In the finger drive of a prosthetic hand, a pair of these connects a sliding nut to the finger's crank, one on each side of the nut. From the nut's mid-plane, the nut's side stands at 3.55 mm and the wall of its channel at 4.9 mm; the nut's trunnion is 2.98 mm in diameter, the crank pin 3 mm, and their axes are parallel and 18 mm apart, with the channel's floor 4.1 mm from the trunnion's axis and, where the crank swings closest to it, 3.4 mm from the crank pin's. At the crank, each runs in a slot 1.5 mm wide, whose bottom is 3.06 mm from the pin's axis. A push on the finger puts up to 1.05 kN of compression on the pair while it stands still, and with eight in each hand 1,600 are needed a year.

There is 1.35 mm between nut and wall, so this has to be a flat plate. I cut it by laser from 1.2 mm stainless 304, which leaves 0.15 mm of side play in all at the nut. Nut and wall keep it on the trunnion, and the crank's slot keeps it on the crank pin, without clips.

Each link carries 525 N. The 3.4 mm wide shank has 4.1 mm² of section, so it sees about 130 MPa. Being thin, it could also buckle sideways. Over 18 mm Euler's formula gives roughly 2.9 kN, but that would be 705 MPa, and annealed 304 yields at about 210 MPa. By Johnson's formula, which allows for this, the shank gives way at about 0.79 kN, 1.5 times the load.

The eyes widen to 5.6 mm to leave 1.3 mm of metal round the holes, and still clear the channel's floor, by 1.3 mm at the nut and by 0.6 mm at the crank, and the bottom of the crank's slot by 0.26 mm. A laser-cut hole is too rough and tapered for a joint that moves at every grip, so both are reamed to 3.03 mm. Tumbling takes off the burrs.

The model, in FreeCAD:

```python
"""Drive link, lying flat. The origin is on one face, in the middle of an eye, not on the nut's mid-plane."""

import math

import FreeCAD as App
import Part
from FreeCAD import Vector

LINK_EYE_D = 3.03
LINK_L = 18
LINK_T = 1.2
LINK_W = 3.4
LINK_EYE = 2.8


def pin_holes(shape, d, *spots):
    return shape.cut([Part.makeCylinder(d / 2, 60, Vector(x, y, -30)) for x, y in spots])


# the bar's sides run into the eyes this far from their centres
y = LINK_W / 2
x = math.sqrt(LINK_EYE**2 - y**2)

a = Vector(x, y, 0)
b = Vector(x, -y, 0)
c = Vector(LINK_L - x, -y, 0)
d = Vector(LINK_L - x, y, 0)
outline = Part.Wire([
    Part.Arc(a, Vector(-LINK_EYE, 0, 0), b).toShape(),
    Part.LineSegment(b, c).toShape(),
    Part.Arc(c, Vector(LINK_L + LINK_EYE, 0, 0), d).toShape(),
    Part.LineSegment(d, a).toShape(),
])
link = Part.Face(outline).extrude(Vector(0, 0, LINK_T))
link = pin_holes(link, LINK_EYE_D, (0, 0), (LINK_L, 0))

result = link
Part.show(result)
```
